The curved door of a drum cupboard hangs on two butt hinges, and this post is the door's hinge edge. The datum is the hinge seam at the drum's face, radius 137.5 mm, at mid-height. The seam is 1.5 mm wide, half on each side. The hinge pins stand 2.5 mm outside the face, with hinge centres 105 mm above and below the datum. Each leaf is 50 mm high and 2 mm thick, reaches 19 mm in from the pin and has 3.5 mm corners; its three 3 x 16 mm screws lie 13 mm from the pin, 18 mm apart. The door's plywood, between radii of 121.9 and 136.9 mm, starts 8 degrees from the seam, and 0.6 mm of veneer covers both. The door is 372 mm high. Stiffening ribs fill 151 to 169 mm from mid-height, and fixed discs 120.4 mm in radius begin at 170.5 mm. A push on the open door can put about 200 N on one hinge. Sixty are made yearly.

Hinge screws hold badly in the edge of plywood, so this edge is solid beech. At the screw line the plywood starts 127 x sin 8 = 17.7 mm from the seam, and the 16 mm screws end in solid wood. Their pilot holes are 2.1 mm in diameter.

The post reaches 30 mm in from the drum's face. A rebate takes the plywood's edge, and a tail behind it gives more glue area. Its face stands back 0.75 mm, its half of the seam. Two mortises, 2 mm deep and 50 mm long, let the leaves in flush, with 3.5 mm corners that match the leaves and suit a router bit.

For 35 mm at each end the inside is cut back to the plywood's inner radius. This clears the fixed discs and leaves a shoulder at 151 mm, on which the ribs are glued. A bevelled strip, profiled and mortised on the router, gives the shape.

The part in CadQuery (millimetres):

```python
"""Door stile."""

import math

import cadquery as cq

VENEER = 0.6
DRUM_D, DRUM_H = 275, 375
PLIES, PLY_T = 10, 1.5  # cross-laid and glued over a form, under the veneer
GAP = 1.5
WALL = PLIES * PLY_T
DRUM_R = DRUM_D / 2
PLY_R = DRUM_R - VENEER
BORE_R = PLY_R - WALL
DOOR_H = DRUM_H - 2 * GAP
LIP_ANGLE = 8  # solid wood between a seam and the plywood
POST_W = 30
POST_DEPTH = 30
POST_CHAMFER = 5
DISC_T = 17
RIB_T = 18
STILE_NOTCHES = [(side * (DOOR_H - DISC_T - RIB_T) / 2, DISC_T + RIB_T) for side in (-1, 1)]
HINGE_L, LEAF_W, LEAF_T, LEAF_CORNER = 50, 19, 2, 3.5
HINGE_PITCH = 210
PIN_OUT = 2.5  # the pins stand just outside the drum's face
LEAF_HOLES = [(-13, z) for z in (-18, 0, 18)]  # from the pin
PILOT_D = 2.1
PILOT_DEPTH = 16.5


def polar(radius, angle):
    a = math.radians(angle)
    return radius * math.cos(a), radius * math.sin(a)


def sector(workplane, inner, outer, start, end):
    middle = (start + end) / 2
    return (
        workplane.moveTo(*polar(inner, start))
        .lineTo(*polar(outer, start))
        .threePointArc(polar(outer, middle), polar(outer, end))
        .lineTo(*polar(inner, end))
        .threePointArc(polar(inner, middle), polar(inner, start))
        .close()
    )


def post(length, face, notches):
    """A solid lipping, rebated for the plywood and notched back to the bore; the seam is at the origin, its face at y = face."""
    drum = cq.Workplane("XY", origin=(-DRUM_R, 0, 0))
    part = (
        cq.Workplane("XY", origin=(-POST_DEPTH, face, 0))
        .box(POST_DEPTH, POST_W - face, length, centered=(False, False, True))
        .edges("|Z and <X")
        .chamfer(POST_CHAMFER)
        .intersect(drum.circle(PLY_R).extrude(length, both=True))
        .cut(sector(drum, BORE_R, DRUM_R, LIP_ANGLE, 45).extrude(length, both=True))
    )
    for z, notch in notches:
        part = part.cut(
            cq.Workplane("XY", origin=(BORE_R - DRUM_R - POST_DEPTH, 0, z))
            .box(POST_DEPTH, POST_W, notch, centered=(False, False, True))
        )
    return part


hinge_places = [(PIN_OUT, z) for z in (-HINGE_PITCH / 2, HINGE_PITCH / 2)]
leaf_screw_places = [(pin + x, hinge + z) for pin, hinge in hinge_places for x, z in LEAF_HOLES]

leaves = (
    cq.Workplane("XZ")
    .pushPoints(hinge_places)
    .rect(2 * LEAF_W, HINGE_L)
    .extrude(-GAP / 2 - LEAF_T)
    .edges("|Y")
    .fillet(LEAF_CORNER)
)

result = (
    post(DOOR_H, GAP / 2, STILE_NOTCHES)
    .cut(leaves)
    .copyWorkplane(cq.Workplane("XZ", origin=(0, GAP / 2, 0)))
    .pushPoints(leaf_screw_places)
    .hole(PILOT_D, PILOT_DEPTH)
)
```
